This part joins a vertical press post to a removable arm that carries two punches.

Datum: the post's axis, at the arm's underside.
- The post is 14.95 mm in diameter and ends 0.5 mm below the arm; a 6 mm spigot goes on up into the arm.
- The arm is clamped from above by a hand knob on an M8 stud, 32 mm behind the axis.
- A 5 mm dowel 42 mm behind the axis stops the arm turning; this part holds it.
- The punches push up with 150 N in all, 136 mm to the right and up to 64 mm ahead of the axis.
- Below the arm there is 87 mm of free height.
- The arm comes off every night for washing, and rice and water reach this part.
- 200 a year.

The head has to hold the post firmly and give the arm a broad flat seat. I mill it from one block of 304, 22 mm wide, 58 mm long and 25 mm high, so there is no weld to distort the seat and nothing to rust.

The post's bore is 15 mm and goes right through, which gives 24.5 mm of guidance. A 4 mm cross pin, pressed in at half height, fixes the head on the post and sets its direction.

Behind it are an M8 thread through the full height for the stud and a reamed seat that grips the dowel. The width matters: when the punches push up, the arm tips about the head's left edge, 11 mm from the stud, which then has to hold 150 × 147 / 11 = 2 kN. The upright corners are chamfered 5 mm, because hands work here.

The part in build123d (millimetres):

```python
"""Post head, about the post's axis. z = 0 is its underside; the arm's underside, the brief's datum, lies at z = 25."""

from build123d import *

UP, DOWN, LEFT, RIGHT, FORE, AFT = (Vector(v) for v in ((0, 0, 1), (0, 0, -1), (-1, 0, 0), (1, 0, 0), (0, -1, 0), (0, 1, 0)))
LOW = (Align.CENTER, Align.CENTER, Align.MIN)
LEAD_IN = 0.4
GRIP = 0.02  # what the seat of a bought pin, key or bearing is under size
POST_Y = 117
POST_D = 15
HEAD_W = 22
HEAD_Z = 303
HEAD_BACK = 165
KNOB_Y = 149
ARM_DOWEL_Y = 159
ARM_DOWEL = (5, 16)
ARM_Z = 328
CRANK_R = 23
FOLLOWER_D = 19
SHAFT_Z = 107


def facing(point, way):
    """The place at a point whose z runs along way."""
    return Location(Plane(point, z_dir=way))


def block(x, y, z, mode=Mode.ADD):
    """A box between two values on each axis."""
    with Locations((min(x), min(y), min(z))):
        Box(*(abs(b - a) for a, b in (x, y, z)), align=Align.MIN, mode=mode)


def holes(points, way, d, depth, mode=Mode.SUBTRACT):
    with Locations(*(facing(p, way) for p in points)):
        Cylinder(d / 2, depth, align=LOW, mode=mode)


def seats(points, way, d, depth, lead=LEAD_IN):
    """Bores with a lead-in."""
    holes(points, way, d, depth)
    with Locations(*(facing(p, way) for p in points)):
        Cone(d / 2 + lead, d / 2, lead, align=LOW, mode=Mode.SUBTRACT)


PRESS_YOKE_Z = SHAFT_Z - CRANK_R + FOLLOWER_D / 2
POST_PINS = (PRESS_YOKE_Z - 14, (HEAD_Z + ARM_Z) / 2)

half, height = HEAD_W / 2, ARM_Z - HEAD_Z
with BuildPart() as part:
    block((-half, half), (-10, HEAD_BACK - POST_Y), (0, height))
    chamfer(part.edges().filter_by(Axis.Z), 5)
    seats([(0, 0, 0)], UP, POST_D, height)
    holes([(0, KNOB_Y - POST_Y, 0)], UP, 8, height)
    holes([(0, ARM_DOWEL_Y - POST_Y, 0)], UP, ARM_DOWEL[0] - GRIP, height)
    holes([(-half, 0, POST_PINS[1] - HEAD_Z)], RIGHT, 4 - GRIP, HEAD_W)

result = part.part
```
